At the back of a restaurant robot, a recess holds the charging socket, a service socket and the power button. It needs a lid against splashes that staff open with one finger and can't lose. 3,000 a year.

The recess has round ends and measures 84 x 36 at its floor. It widens by 1 mm a side for every 9 mm of depth, and meets the outer surface 14.4 above the floor. The tallest socket stands 7 above the floor. A 4 mm hole through the 3 mm wall, 30 above the recess's middle, is there to hold the lid. It should swing up by about 110 degrees, to leave room for a plug.

One piece of soft silicone can be lid, seal, hinge and anchor together, pressed in a shut mould.

The lid is 2 thick and 93 x 45, so it overlaps the recess all round. Behind it a rim 4 deep and 87 x 39 outside goes into the tapering recess. At the rim's inner end the recess measures 86.3 x 38.3, so the rim is squeezed by about 0.3 a side and holds itself shut. It stops 10.4 above the floor, clear of the 7 mm socket.

A strap 36 wide runs up to the anchor and bends as the hinge. The anchor is a 4 mm peg with a 5.2 barb that snaps through the wall; silicone is soft enough for the barb to strip out of the mould too. At the bottom, a round tab stands 6.5 beyond the lid for a finger.

CAD program (FreeCAD, mm):

```python
"""Port flap. Its origin lies over the recess's middle, on the lid's underside, 14.4 above the recess's floor; Y points up and Z outward."""

import FreeCAD as App
import Part
from FreeCAD import Vector

PORT_L = 84
PORT_H = 36
FLAP_ANCHOR = 30


def slot(length, width, height):
    """A round-ended plate on XY, centred on the origin."""
    r = width / 2
    x = length / 2 - r
    edges = [
        Part.LineSegment(Vector(-x, -r, 0), Vector(x, -r, 0)).toShape(),
        Part.Arc(Vector(x, -r, 0), Vector(x + r, 0, 0), Vector(x, r, 0)).toShape(),
        Part.LineSegment(Vector(x, r, 0), Vector(-x, r, 0)).toShape(),
        Part.Arc(Vector(-x, r, 0), Vector(-x - r, 0, 0), Vector(-x, -r, 0)).toShape(),
    ]
    return Part.Face(Part.Wire(edges)).extrude(Vector(0, 0, height))


def rounded_box(length, width, height, radius, y=0, z=0):
    """A box with rounded upright edges, centred on (0, y), its underside at z."""
    box = Part.makeBox(length, width, height, Vector(-length / 2, y - width / 2, z))
    return box.makeFillet(radius, [e for e in box.Edges if e.BoundBox.ZLength > height / 2])


plate = slot(PORT_L + 9, PORT_H + 9, 2).multiFuse([
    rounded_box(36, 18, 2, 4, y=FLAP_ANCHOR - 4),
    Part.makeCylinder(7, 2, Vector(0, -PORT_H / 2 - 4, 0)),
]).removeSplitter()

rim = rounded_box(PORT_L + 3, PORT_H + 3, 4, 18.5, z=-4).cut(
    rounded_box(PORT_L - 1, PORT_H - 1, 4, 16.5, z=-4))

stem = Part.makeCylinder(2, 3.8, Vector(0, FLAP_ANCHOR, -3.8))
barb = Part.makeCone(1.2, 2.6, 3.2, Vector(0, FLAP_ANCHOR, -7))

flap = plate.multiFuse([rim, stem, barb]).removeSplitter()

result = flap
Part.show(result)
```
